Design the moving plate of a spring-applied, magnet-released brake. Springs push it on to a friction disc, and a ring magnet behind pulls it back 0.2 mm.

All neighbours share the motor's axis. The disc's lining rubs from 24 to 33 mm diameter. The magnet's poles are rings of 9 to 21 and 33 to 45 mm, and 0.23 mWb must pass from one to the other through the plate. Six springs, 3.6 mm across, press with 108 N in all at 19.5 mm radius, at 77 degrees and every 60 on. Three fixed spacers, 5 mm across, stand at the same radius at 107, 227 and 347 degrees; they must stop the plate from turning under 0.55 N m but let it slide. A 6.33 mm shaft turns in the middle.

The plate's thickness enters the air gap directly, so it must repeat within 0.01 mm. The spacers' length will be matched to it. Volume is 500 a year.

The plate is part of the magnet, so it has to be steel, and flux sets its thickness. The narrowest path is at the inner pole's edge: π × 21 × 2.5 mm = 165 mm², where 0.23 mWb gives 1.4 T. At 2 mm it would be 1.7 T, and more of the coil's effort would go into the iron.

It is laser-cut from S235 and ground, which gives the flatness and the 0.01 mm that the gap needs. The outside is 45 mm, to cover the outer pole, and the 9 mm bore matches the inner one and clears the shaft.

A closed hole round each spacer would leave only 0.3 mm of rim. The plate has open notches instead, 5.4 mm wide, with 0.2 mm of play a side for sliding. Each spacer takes about 0.55 / 0.0195 / 3 = 9 N. The notches end at 16.8 mm radius, just outside the lining, so the rubbed ring stays whole.

The part in CadQuery (millimetres):

```python
"""Brake pressure plate."""

import cadquery as cq

SHAFT_HOLE = 9
LEAD_ANGLE = 62
BRAKE_D = 45
BRAKE_SCREW_R = 19.5
SPRING_ANGLES = [LEAD_ANGLE + 15 + 60 * k for k in range(6)]
BRAKE_SCREW_ANGLES = [angle + 30 for angle in SPRING_ANGLES[::2]]
PRESSURE_PLATE_T = 2.5
PLATE_NOTCH_W = 5.4


plate = (
    cq.Workplane("XY")
    .circle(BRAKE_D / 2)
    .circle(SHAFT_HOLE / 2)
    .extrude(PRESSURE_PLATE_T)
)

notches = (
    cq.Workplane("XY")
    .polarArray(BRAKE_D / 2, BRAKE_SCREW_ANGLES[0], 360, len(BRAKE_SCREW_ANGLES))
    .slot2D(BRAKE_D - 2 * BRAKE_SCREW_R + PLATE_NOTCH_W, PLATE_NOTCH_W)
    .extrude(PRESSURE_PLATE_T)
)

result = plate.cut(notches)
```
